Discs 279 mm across slide through a launcher between a wheel and a curved wall. Design the outer of the two runs that they slide on. Its top must be 36 mm above the deck.

Datum: deck edge y = 0; wheel axis at x/y 10/110 mm.
- The wall's inner face is 369 mm from the axis for a quarter turn, then runs straight in x. Discs leave toward y = 0.
- Supports, 18 mm high: a strip at radii 240 to 303 mm, from y = 10 to 40° round the bend; and a 40 mm square block at 200/391.
- 4 mm wood screws go down at −271/55, −233.4/250.5 and 200/391.
- An 8 mm pin stands upright at 259.4/441.7 and takes 128 N sideways from a feed arm, 48 mm above the deck.
- The arm's 15 mm shaft is at 312/455.

One a year; discs weigh 0.72 kg in all.

The supports end at 18 mm and the discs run at 36 mm, so the track is 18 mm thick: one layer of plywood, routed in a single piece with no joint for a rim to catch.

It runs from radius 258 to 358 mm. That carries the disc's rim close to the wall and leaves an 11 mm gap to it. A strip 100 mm wide overlaps the supports by 40 to 45 mm and is stiff enough to bridge the stretch between them under 7 N of discs.

The strip starts at y = 18, goes round the quarter turn and runs straight to x = 290, which is 14.5 mm short of the feeder's shaft.

The three screw holes are countersunk, so the heads lie flush with the sliding face. An 8.1 mm hole holds the pin over the full 18 mm, close under the point where the arm strikes.

The part in OpenSCAD (millimetres):

```openscad
// Upper outer track. x and y count from the brief's datum; z = 0 is the track's top face, 36 mm above the deck.

$fn = 96;
eps = 0.01;

WOOD_HOLE = 4.2;
WOOD_SINK = 8;
DECK_T = 18;
FLY_X = 10;
FLY_Y = 110;
TRACK_INNER = 258;
TRACK_OUTER = 358;
TRACK_NEAR = 18;  // near edge
TRACK_END_X = 290;  // where the track ends in x
TRACK_SCREW_R = 281;  // the radius of its screws
TRACK_SCREW_ANGLE = 150;
TRACK_STEPS = 120;  // facets in each quarter turn
PACKER_X = 200;
FEED_X = 312;
FEED_Y = 455;
FEED_REST = 5;
FEED_SWING = 55;
ARM_L = 145;
ARM_HUB_R = 13;
ARM_TIP_R = 8;
OVERRUN = 5;
BUFFER_D = 16;
STOP_PIN_D = 8;
STOP_PIN_ALONG = 50;

function polar(radius, angle, centre = [0, 0]) =
    centre + radius * [cos(angle), sin(angle)];

FLY = [FLY_X, FLY_Y];
ARM_LEAN = asin((ARM_HUB_R - ARM_TIP_R) / ARM_L);
TRACK_SCREWS = [
    [FLY_X - TRACK_SCREW_R, 55],
    polar(TRACK_SCREW_R, TRACK_SCREW_ANGLE, FLY),
    [PACKER_X, FLY_Y + TRACK_SCREW_R]
];

function fly_arc(radius, from, to) =
    [for (i = [0:TRACK_STEPS]) polar(radius, from + (to - from) * i / TRACK_STEPS, FLY)];

// A hole down from z = 0.
module hole(d, depth) {
    translate([0, 0, -depth - eps])
        cylinder(d = d, h = depth + 2 * eps);
}

module sunk_hole(d, depth, sink) {
    hole(d, depth);
    translate([0, 0, -sink / 2])
        cylinder(r1 = 0, r2 = sink / 2 + eps, h = sink / 2 + eps);
}

module at_stop_pin() {
    translate([FEED_X, FEED_Y, 0])
        rotate(FEED_REST - 180 - FEED_SWING - OVERRUN + ARM_LEAN)
            translate([ARM_HUB_R + BUFFER_D / 2, STOP_PIN_ALONG, 0])
                children();
}

// A quarter ring round the flywheel, with a straight run along x and another to the exit.
module track_strip(inner, outer, near) {
    translate([0, 0, -DECK_T])
        linear_extrude(height = DECK_T)
            polygon(concat(
                [[FLY_X - inner, near]],
                fly_arc(inner, 180, 90),
                [[TRACK_END_X, FLY_Y + inner], [TRACK_END_X, FLY_Y + outer]],
                fly_arc(outer, 90, 180),
                [[FLY_X - outer, near]]
            ));
}

difference() {
    track_strip(TRACK_INNER, TRACK_OUTER, TRACK_NEAR);
    for (p = TRACK_SCREWS)
        translate(p)
            sunk_hole(WOOD_HOLE, DECK_T, WOOD_SINK);
    at_stop_pin()
        hole(STOP_PIN_D + 0.1, DECK_T);
}
```
